The speed brake of a toy motor is a flat steel pallet that rocks up to 17° each way, about 20 star teeth passing it each second. We need the little shaft that carries it.

The shaft runs between two 0.5 mm side plates, 10.8 mm apart inside, in holes of 1.4 mm. Measured from the inner face of the right plate, the pallet lies from 2.05 to 3.05 mm. It has a 2.0 mm bore, and it must neither turn nor creep along the shaft, although its 12 mm weight hangs 22 mm to one side. It is fitted from the right-hand end.

From 5.15 mm up to the left plate, a spring housing comes within 1.75 mm of the shaft's axis. From 1.95 to 3.15 mm, the tips of the star wheel's teeth pass 1.85 mm from that axis. The motor gets one drop of oil and stays in dry rooms. Quantity: 50,000 a year.

Turning would waste time and metal on so small a stepped pin, so it is cold headed from C10C wire, then tumbled and oiled.

The body is 1.9 mm thick, which leaves 0.8 mm to the spring housing and lets the pallet's 2.0 mm bore slide along it freely. At the pallet's place a knurl stands up to 2.08 mm and grips the bore, so the overhung weight can't turn on the shaft. A short slope leads the bore onto it. Behind the knurl a collar, 2.8 mm across and 0.6 mm thick, stops the pallet at the right depth, so the press needs no gauge. It clears the tips of the star's teeth by 0.45 mm.

Both ends step down to 1.3 mm pivots with 0.1 mm of play in their holes. The thin pivots keep the friction's lever short. The shoulders stand 0.15 mm off each plate, and the pivots reach 0.35 mm past the plates' outer faces.

The part in build123d (millimetres):

```python
"""Pallet staff. Z runs along its axis toward the left plate, from midway between the plates."""

from functools import cache
from build123d import *

END_PLAY = 0.15  # at each end of a shaft
MOTOR_HALF = 5.4  # inside the plates
MOTOR_SEAT = MOTOR_HALF - END_PLAY
STAR_AT = -3.45
STAR_W = 1.2
PIVOT_D = 1.3
PIVOT_END = MOTOR_SEAT + 1
SPINDLE_D = 1.9
PALLET_T = 1
PALLET_KNURL = 2.08
PALLET_X = STAR_AT + (STAR_W - PALLET_T) / 2


@cache
def rounded(corners, radius):
    """A polygon with round corners; a corner may bring a radius of its own."""
    with BuildSketch() as outline:
        points = [c[:2] for c in corners]
        clockwise = sum(a[0] * b[1] - a[1] * b[0] for a, b in zip(points, points[1:] + points[:1])) < 0
        Polygon(*(points[::-1] if clockwise else points), align=None)
        for corner in corners:
            if r := corner[2] if len(corner) > 2 else radius:
                fillet(outline.vertices().sort_by_distance((*corner[:2], 0))[0], r)
    return outline.face()


def pallet_staff_profile():
    pivot, r, seat, end, collar = PIVOT_D / 2, SPINDLE_D / 2, MOTOR_SEAT, PIVOT_END, PALLET_X + PALLET_T
    return ((pivot - 0.15, -end), (pivot, 0.15 - end), (pivot, -seat), (r, -seat), (r, PALLET_X - 0.3), (PALLET_KNURL / 2, PALLET_X), (PALLET_KNURL / 2, collar),
            (1.4, collar), (1.4, collar + 0.6), (r, collar + 0.6), (r, seat), (pivot, seat), (pivot, end - 0.15), (pivot - 0.15, end))


profile = pallet_staff_profile()

with BuildPart() as part:
    with BuildSketch(Plane.XZ):
        add(rounded(((0, profile[0][1]), *profile, (0, profile[-1][1])), 0))
    revolve(axis=Axis.Z)

result = part.part
```
